Above each rotor of a small flying toy, a weighted bar spins with the hub and keeps its plane when the toy tips; through a link it corrects the blades. Put the origin on the mast, X along the bar and Y along its pivot. The hub is 3.6 mm across here and has bosses with faces at Y = ±2.2 mm. Two headed pins, 1 mm in diameter and 3.6 mm long, are fixed in the bar and run in the hub, with their tips 1.2 mm from the mast. Tilt must stop at about 15°. The link's 2.15 mm spherical socket sits at (5.3, 6.2) mm; on the second rotor, which turns the other way, it sits at (5.3, -6.2). Speed reaches 3,750 rpm. The bar strikes walls and floors, and must stay inside the 165 mm rotor circle. Volume is 400,000 a year.

The bar works by its inertia, so mass belongs at the tips and hardly anywhere else. Over a span of 80 mm, each end is a block 9 x 4.6 x 2.4 mm of about 0.1 g. Moulding blocks, arms and ring together in PA6 leaves no weights to come loose.

The arms taper from 1.8 to 1.2 mm. For 1 N at the block, stress is about 55 MPa both at the ring and halfway out, so the arm bends evenly in a knock.

The ring is 2.4 mm thick. Its window is 4.4 mm along the bar, and its edges meet the hub at 15°. Bosses out to Y = ±4.8 mm give each pin 2.5 mm of grip in a 0.98 mm hole.

Two 2 mm balls stand opposite each other. The piece is symmetrical about its middle plane, so turned over it suits the rotor that spins the other way.

The model, in build123d:

```python
"""Stabilizer bar. Along X, pivoting about Y. The upper head takes the same piece, turned over."""

import math
from build123d import *

UP = (Align.CENTER, Align.CENTER, Align.MIN)
HUB_DRAFT = 0.55
PIN_PRESS = 0.02
RUN = 0.2
BAR_RISE = 10
LOWER = 1
HUB_D = 3.8
BAR_TILT = 15
BAR_LEAD, BAR_SPAN, BAR_ARM_D, BAR_WEIGHT = 30, 80, (1.8, 1.2), (9, 4.6, 2.4)
RING_D = 8.4
RING_T = 2.4
RING_BOSS = 4.8
PIVOT_D = 1
PIVOT_BOSS = 2.2
PIVOT_HOLE_D = PIVOT_D - PIN_PRESS
STUD_AT, BALL_D, STEM_D = (1.5, 8), 2, 1.2


def turned(plane, *runs):
    """A round boss on a plane, from runs of (radius, height): two points make a line, three an arc."""
    with BuildPart() as boss:
        with BuildSketch(Plane.XZ):
            with BuildLine():
                for run in runs:
                    ThreePointArc(*run) if len(run) == 3 else Polyline(*run)
                Line(runs[-1][-1], runs[0][0])
            make_face()
        revolve(axis=Axis.Z)
    return plane * boss.solid()


def hub_d(z):
    """The hub's diameter at a height z from its widest place, which lies BAR_RISE below the bar; it has draft toward both ends."""
    return HUB_D - 2 * abs(z) * math.tan(math.radians(HUB_DRAFT))


def window(z, half_height, tilt):
    """The width of a window round the hub whose edge meets the hub at that tilt."""
    return hub_d(z) / math.cos(math.radians(tilt)) + 2 * half_height * math.tan(math.radians(tilt))


def studs(sense):
    """The places of the two ball studs, with Z pointing from each ball back along its stem."""
    return [Plane((side * STUD_AT[0], side * sense * STUD_AT[1], 0), x_dir=(0, 0, 1), z_dir=(0, -side * sense, 0)) for side in (1, -1)]


def ball_stud(length):
    neck = math.sqrt(BALL_D**2 - STEM_D**2) / 2
    return turned(Plane.XY, [(0, -BALL_D / 2), (BALL_D / 2, 0), (STEM_D / 2, neck)], [(STEM_D / 2, neck), (STEM_D / 2, 1.5), (0.85, 2.8), (0.85, length), (0, length)])


length, width, thick = BAR_WEIGHT
with BuildPart() as bar:
    with GridLocations(BAR_SPAN - length, 0, 2, 1):
        Box(length, width, thick)
    fillet(bar.edges().filter_by(Axis.Z), width / 2 - 0.3)
    fillet(bar.edges().filter_by(Plane.XY), 0.7)
    with PolarLocations(RING_D / 2 - 1, 2):  # tapered arms, which bend evenly away from a knock
        Cone(BAR_ARM_D[0] / 2, BAR_ARM_D[1] / 2, (BAR_SPAN - RING_D) / 2 - length + 2, rotation=(0, 90, 0), align=UP)
    Cylinder(RING_D / 2, RING_T)
    Box(2.6, 2 * RING_BOSS, RING_T)
    for stud in studs(LOWER):
        add(Rot(0, 0, -BAR_LEAD) * (stud * ball_stud(STUD_AT[1] - 3)))
    with BuildSketch():
        RectangleRounded(window(BAR_RISE, RING_T / 2, BAR_TILT), 2 * PIVOT_BOSS + RUN, 0.7)
    extrude(amount=RING_T, both=True, mode=Mode.SUBTRACT)
    Cylinder(PIVOT_HOLE_D / 2, 2 * RING_BOSS, rotation=(90, 0, 0), mode=Mode.SUBTRACT)

result = bar.part
```
